Wires run through the middle of a robot joint while its motor shaft spins round them. This part shields them and carries the output's turning back to an encoder. Heights are from its lower end.

1. 0 to 6.3 mm: bonded into the output flange, in a 20.04 mm bore.
2. 70 to 128 mm: the motor shaft turns round it at up to 2,000 rpm, with a 20.5 mm bore. They must not touch.
3. 128.8 to 132.8 mm: a ball bearing with a 20 mm bore slides on and centres it.
4. 132.8 to 137.8 mm: the encoder's hub grips it with one M2 set screw. Nothing may stand above.
5. Three wires of 3.2 mm lie side by side inside and twist up to one turn each way.

The joint is greased and closed. Need: 120 a year.

Neighbours settle the outside and the length, 137.8 mm; wall and material remain. A 1 mm wall leaves an 18 mm bore. The three wires take about 10 mm across, so they have room to twist without rubbing hard.

Stainless 304 is sold as drawn tube, does not rust inside the closed joint, and resists the point of the M2 screw better than soft aluminium.

Drawn tube is not accurate enough for the bearing, so the sawn piece is ground on a mandrel to 19.99 mm over its whole length. That lets the bearing slide on by hand and leaves 0.25 mm all round inside the spinning shaft. With no shoulders or grooves, it is ground straight through, rough and then fine, and the wall is nowhere weakened between its ends.

With square ends, the sharp inner edge at the top could cut the wires that twist in it. The inner edge is therefore rounded to 0.5 mm, and at both ends, so that the tube can go in either way up. That leaves half the wall at the rim; the set screw, 1.5 mm below the top, still bears on the full wall.

The part in CadQuery (millimetres):

```python
"""Large cable tube."""

import cadquery as cq

# Heights along the joint's axis, from the branch's centre line toward the cap
FACE_Z = -80  # the reducer's output face
BACK_Z = 27.5  # the back of the motor shell's end wall
SHAFT_PROUD = 1  # the reducer's hollow shaft stands out of its output face
OUTPUT_RING_Z, RING_T, HUB_T = 18, 1.5, 3  # the output encoder's ring over the end wall, its thickness and its hub's

GUIDE_BORE = 20  # of the bearing that centres the tube
WALL = 1
PLAY = 0.01  # ground so much under the guide bearing's bore
ROOT = 6.3  # how deep it sits in the output flange
INNER_EDGE = 0.5  # radius at both ends

ROOT_Z = FACE_Z - SHAFT_PROUD - 0.5 - ROOT
LENGTH = BACK_Z + OUTPUT_RING_Z + RING_T + HUB_T - ROOT_Z

tube = (
    cq.Workplane("XY")
    .circle((GUIDE_BORE - PLAY) / 2)
    .circle(GUIDE_BORE / 2 - WALL)
    .extrude(LENGTH)
    .edges(cq.selectors.RadiusNthSelector(0))
    .fillet(INNER_EDGE)  # both inner edges, for the wires that twist in it
)

result = tube
```
